A finger starts the robot vacuum by pressing this piece, which also carries a lit ring. Its opening in the housing is 19.8 × 24.8 mm with 4.7 mm corners, through a 2 mm wall. Measure down from the housing's top, which it should match. A sprung key stands under the middle with its tip 5.5 mm down; it needs 1.6 N and moves 0.25 mm. The light ring is 1.4 mm wide and 1.4 mm deep, with an outline of 15.6 × 20.6 mm, and has two legs of 4 × 1.4 mm going down at 9.6 mm from the centre along the longer side. The piece must not fall out or hold the key down. Each year takes 30,000.

A part this small, pressed thousands of times, is an injection moulding in polycarbonate, which is tough and keeps its edges.

The top is 19.4 × 24.4 mm, leaving 0.2 mm all round. Below it a flange spreads 1.4 mm further, so the cap is captive under the housing. The flange's top lies 2.35 mm down, which is 0.35 mm below the wall. That play means the cap rests on the key and the housing never pushes it down.

A post of 2.6 mm at its tip reaches down 5.5 mm to the key. Round it the underside is hollowed, so the centre is 2 mm thick.

The groove for the ring is 1.46 mm wide, and two slots let its legs through, with 0.03 mm of play at each side.

CAD program (FreeCAD, mm):

```python
"""Button cap. z runs up from the floor under the robot; the housing's top is at z = 32."""

import math

import FreeCAD as App
import Part
from FreeCAD import Vector

SIDES = (1, -1)
WALL = 2
TOP = 32
CEILING = TOP - WALL
BUTTON = (19.4, 24.4)
BUTTON_R = 4.5
BUTTON_PLAY = 0.35
FLANGE_TOP = CEILING - BUTTON_PLAY
GLOW_INSET, GLOW_WIDTH, GLOW_DEPTH = 1.9, 1.4, 1.4
LAMP_Y = BUTTON[1] / 2 - GLOW_INSET - GLOW_WIDTH / 2
BUTTON_BOARD_TOP = 22.2
TACT_HEIGHT = 4.3


def pad(x, y, length, width, z0, z1, r=0):
    """A block centred on x, y, with its upright edges rounded by r."""
    box = Part.makeBox(length, width, z1 - z0, Vector(x - length / 2, y - width / 2, z0))
    if r:
        upright = [e for e in box.Edges if abs(e.Vertexes[0].Z - e.Vertexes[1].Z) > 1e-4]
        box = box.makeFillet(r, upright)
    return box


def level(part, z):
    """The edges of a piece that lie at this height."""
    return [e for e in part.Edges if all(abs(v.Z - z) < 1e-4 for v in e.Vertexes)]


def button(z0, z1, inset=0):
    return pad(0, 0, BUTTON[0] - 2 * inset, BUTTON[1] - 2 * inset, z0, z1, BUTTON_R - inset)


def glow_legs(z0, z1, grow=0):
    return [pad(0, s * LAMP_Y, 4 + 2 * grow, GLOW_WIDTH + 2 * grow, z0, z1) for s in SIDES]


cap = button(FLANGE_TOP, TOP)
cap = cap.makeFillet(0.4, level(cap, TOP))
cap = cap.fuse(button(FLANGE_TOP - 1.2, FLANGE_TOP, -1.4)).removeSplitter()

groove = button(TOP - GLOW_DEPTH, TOP, GLOW_INSET - 0.03).cut(
    button(TOP - GLOW_DEPTH, TOP, GLOW_INSET + GLOW_WIDTH + 0.03)
)
cap = cap.cut(groove)
for leg in glow_legs(FLANGE_TOP - 1.2, TOP, 0.03):
    cap = cap.cut(leg)
cap = cap.cut(pad(0, 0, BUTTON[0] - 9, BUTTON[1] - 9.2, FLANGE_TOP - 1.2, CEILING, 1))

# The pin widens by 1 degree on its way up to the ceiling.
pin_z = BUTTON_BOARD_TOP + TACT_HEIGHT
pin_height = CEILING - pin_z
pin_r = 2.6 / 2
pin = Part.makeCone(
    pin_r, pin_r + pin_height * math.tan(math.radians(1)), pin_height, Vector(0, 0, pin_z)
)

result = cap.fuse(pin).removeSplitter()
Part.show(result)
```
